Three of the drone's six rotors turn clockwise seen from above, with two of these folding blades each. That makes 6,000 a year.

The datum is the blade's pivot, parallel to the rotor shaft and 20 mm from it. A bronze bush, 8 x 10 x 5.5, is pressed into the blade. Hub and top plate are 8 mm apart; between them also lie a 1.6 mm washer below the blade and a wave spring above, 0.8 mm high when fitted. The other blade's pivot is 40 mm away. The tip may reach 285 mm from the pivot before it nears the next rotor.

Each blade lifts 20 N in hover at 3,500 rpm and 44 N at 5,200 rpm, where its own pull on the pivot is an estimated 1,900 N. It swings freely to fold, and meets rain, dust and grit.

The twisted shape and the number point to moulding. Glass-filled nylon gives stiffness and takes knocks. The parting follows the blade's mean line, so neither half of the mould has an undercut.

The eye is 26 mm across and 5.6 thick, which fills the space left by washer and spring. Beside the bush it has about 16 x 5.6 = 90 mm², so 1,900 N makes 21 MPa. The root section, 25 mm wide and 4.4 thick, comes to much the same.

From the oval root the chord, measured in plan, grows to 56 mm at 84 mm out, which is 59.6 mm along the pitched section, then narrows to 11 mm at the tip, 272.5 mm from the pivot. Pitch falls from 21 to 9 degrees, because the outer blade moves faster. Thickness falls to 2 mm, which keeps mass, and so the pull, down. The trailing edge is 0.8 mm, thin but still mouldable. Bending under thrust remains for a spin test.

CAD program (build123d, mm):

```python
"""Clockwise blade."""

from math import radians, tan
from build123d import *

EYE_D = 26
EYE_T = 5.6
EYE_BUSH_D = 10
CAMBER, CREST, TRAILING_EDGE = (0.55, 0.9), 0.45, 0.8  # thickest at 30% of the chord, and tapering to a thin edge
BLADE_ROWS = [(6, 21, 10.5, 0, 4.4), (19, 25, 12, 3, 4.4), (36, 36, 14.5, 14, 4.3), (56, 51, 19, 21, 4.2), (84, 56, 20, 20, 4.1), (125, 50, 18, 16, 3.8),
              (170, 41, 14, 13, 3.4), (215, 32, 10, 11, 2.9), (250, 22, 6, 9.5, 2.4), (272.5, 11, 0, 9, 2)]  # from the pivot, chord in plan, leading edge, pitch, upright thickness


def slope(angle):
    return tan(radians(angle))


def rod(d, a, b, draft=0):
    """A round bar from a to b, d across at a, that narrows by its draft."""
    a, b = Vector(a), Vector(b)
    length, plane = (b - a).length, Plane(a, z_dir=b - a)
    return Solid.make_cone(d / 2, d / 2 - length * slope(draft), length, plane) if draft else Solid.make_cylinder(d / 2, length, plane)


def post(d, z0, z1, at=(0, 0), draft=0):
    x, y = tuple(at)[:2]
    return rod(d, (x, y, z0), (x, y, z1), draft)


def cut(*tools):
    add(list(tools), mode=Mode.SUBTRACT)


def blade_curve(row, hand, face):
    """From leading to trailing edge: the blade's back (1), its mean line (0) or its face (-1). The root stays oval."""
    x, chord, lead, pitch, thick = row
    shaped = min(pitch / 10, 1)
    front, crest, rear = (Vector(x, hand * y, EYE_T / 2 + y * slope(pitch)) for y in (lead, lead - chord * (1 - shaped * (1 - CREST)), lead - chord))
    lifts = [Vector(0, 0, camber * shaped * thick + face * (thick * 2 / 3 - TRAILING_EDGE / 12)) for camber in CAMBER]
    return [front, front + lifts[0], crest + lifts[1], rear + (0, 0, face * TRAILING_EDGE / 2)]


def aerofoil(row, hand):
    back, face = blade_curve(row, hand, 1), blade_curve(row, hand, -1)
    return Wire([Edge.make_bezier(*back), Edge.make_line(back[-1], face[-1]), Edge.make_bezier(*face[::-1])])


hand = -1

with BuildPart() as blade:
    add(Solid.make_loft([aerofoil(row, hand) for row in BLADE_ROWS]))
    add([post(EYE_D, EYE_T / 2, z, draft=0.6) for z in (0, EYE_T)])
    cut(post(EYE_BUSH_D - 0.08, -1, EYE_T + 1))

result = blade.part
```
